- Side wall of a model excavator's boom, a steel box 40 mm wide over two such walls; back and belly plates, 2 mm thick, close it. 400 a year.
- Datum: foot pin; X rearward, Y up, boom as at mid-height.
- Pivot tubes 12 mm across, passing through: foot (0, 0), lift cylinders (−105, 192).
- Pins: stick 6 mm at (−374, 269); stick cylinder 5 mm at (−136, 248), above the boom's back.
- The stick swings between the walls at its pin.
- M2 screws outside: pin flag (−126, 242); lamp (−146, 194); pipe clamps (−120, 224), (−286, 254); cylinder hoods (−94, 195), (−116, 189); one more at (−96, 216).
- Lowered by 72 degrees, the boom must clear a deck edge at (−56, −40).
- Worst bending: 110 N m at the lift cylinders.
- Damp sand.

Lowered by 72 degrees, the straight line from foot to stick pin would run into the deck's edge. So the wall bends upward between them, with a belly curve of 150 mm radius and a back curve of 130 mm.

That shape suits laser cutting from S235, which also welds well to the plates and tubes. At the lift cylinders the wall is about 74 mm deep. Two walls of 2 mm, without help from the closing plates, carry 110 N m at 110,000 / (2 x 2 x 74² / 6) = 30 N/mm². Thinner sheet would be strong enough, but 2 mm gives the M2 screws five turns of thread.

The foot is rounded to 13 mm, which leaves 6.9 mm round its tube. Tube holes are 12.2 mm, for easy assembly before welding. A hump on the back carries the stick cylinder's pin above the closing plate. The front end tapers to a fork cheek, about 25 mm deep at the stick's pin. Pin and screw holes are drilled in a jig, so that both walls match.

CAD program (build123d, mm):

```python
"""Boom side."""

import math
from build123d import *

FOOT, LIFT_FOOT, LIFT_HEAD = (-20, 144), (-64, 114), (-125, 336)
STICK_BASE, ELBOW, STICK_HEAD = (-156, 392), (-394, 413), (-418, 478)
BUCKET_BASE = (-450, 448)
ARM_T = 2
BOOM_BACK = [(-352, 416), (-25, 357, 130), (-8, 154)]
BOOM_BELLY = [(-34, 146), (-85, 283, 150), (-350, 383)]
MAIN_PIN_D = 6
PIN_D = 5
BOSS_D = 12
CLEVIS_SCREWS = [(-11, 0), (11, 0)]
FLAG_L = 12
FLAGS = {STICK_BASE: -30, STICK_HEAD: -68, BUCKET_BASE: -92}  # the way each pin's flag points
PIPE = [(-121, 370), (-318, 406, 9), (-336, 421, 9), (-390, 432)]
PIPE_CLAMPS = (18, 187)
PIPE_SCREW = 5.2
LAMP_AT, LAMP_STAY, BOOM_SCREW_AT = (-166, 351), 13, (-116, 360)


def polar(radius, degrees, centre=(0, 0)):
    return centre[0] + radius * math.cos(math.radians(degrees)), centre[1] + radius * math.sin(math.radians(degrees))


def heading(a, b):
    return math.degrees(math.atan2(b[1] - a[1], b[0] - a[0]))


def seen_from(origin, points):
    return [(p[0] - origin[0], p[1] - origin[1], *p[2:]) for p in points]


def turning(a, b, c):
    return (heading(b, c) - heading(a, b) + 180) % 360 - 180


def path(points, closed=False):
    """Lines through (x, y) points; a third number rounds that corner."""
    corners, edges = [], []
    for k, p in enumerate(points):
        if len(p) < 3:
            corners.append([p])
            continue
        a, c = points[k - 1], points[(k + 1) % len(points)]
        turn = turning(a, p, c)
        back = p[2] * math.tan(math.radians(abs(turn) / 2))
        middle = polar(math.hypot(back, p[2]) - p[2], heading(a, p) + turn / 2 + math.copysign(90, turn), p)
        corners.append([polar(back, heading(p, a), p), middle, polar(back, heading(p, c), p)])
    for k, corner in enumerate(corners):
        if len(corner) == 3:
            edges.append(Edge.make_three_point_arc(*corner))
        if closed or k + 1 < len(corners):
            edges.append(Edge.make_line(corner[-1], corners[(k + 1) % len(corners)][0]))
    return Wire(edges)


def outline(points):
    """A face inside those points, looking up +Z."""
    area = sum(a[0] * b[1] - b[0] * a[1] for a, b in zip(points, points[1:] + points[:1]))
    return Face(path(points if area > 0 else points[::-1], closed=True))


def lobes(a, ra, b, rb):
    """Two circles and the tangents between them."""
    way, spread = heading(a, b), math.degrees(math.acos((ra - rb) / math.dist(a, b)))
    a1, a2, b1, b2 = polar(ra, way + spread, a), polar(ra, way - spread, a), polar(rb, way - spread, b), polar(rb, way + spread, b)
    return Face(Wire([Edge.make_three_point_arc(a1, polar(ra, way + 180, a), a2), Edge.make_line(a2, b1), Edge.make_three_point_arc(b1, polar(rb, way, b), b2), Edge.make_line(b2, a1)]))


PIPE_WAY = heading(*PIPE[:2])
CLEVIS_WAY = heading(LIFT_HEAD, LIFT_FOOT) + 90


def flag_screw(pin):
    return polar(FLAG_L, FLAGS[pin], pin)


def pipe_clamps():
    return [polar(d, PIPE_WAY, PIPE[0]) for d in PIPE_CLAMPS]


back, belly = BOOM_BACK, BOOM_BELLY
with BuildPart() as side:
    with BuildSketch():
        add(outline(seen_from(FOOT, [*back, FOOT, *belly, ELBOW])))
        add(lobes((0, 0), 13, seen_from(FOOT, [(-24, 162)])[0], 13))
        add(outline(seen_from(FOOT, [back[0], (-406, 427, 10), (-409, 404, 10), belly[-1]])))
        add(outline(seen_from(FOOT, [(-215, 390), (-176, 391, 20), (-156, 405, 10), (-104, 368), (-160, 364)])))
    extrude(amount=ARM_T)
    with Locations((0, 0), *seen_from(FOOT, [LIFT_HEAD])):
        Hole(BOSS_D / 2 + 0.1)
    with Locations(*seen_from(FOOT, [ELBOW])):
        Hole(MAIN_PIN_D / 2)
    with Locations(*seen_from(FOOT, [STICK_BASE])):
        Hole(PIN_D / 2)
    with Locations(*seen_from(FOOT, [flag_screw(STICK_BASE), (LAMP_AT[0], LAMP_AT[1] - LAMP_STAY), BOOM_SCREW_AT, *[polar(PIPE_SCREW, PIPE_WAY + 90, p) for p in pipe_clamps()]])):
        Hole(1)  # M2
    with Locations(*seen_from(FOOT, [polar(x, CLEVIS_WAY, LIFT_HEAD) for x, _ in CLEVIS_SCREWS])):
        Hole(1)  # M2

result = side.part
```
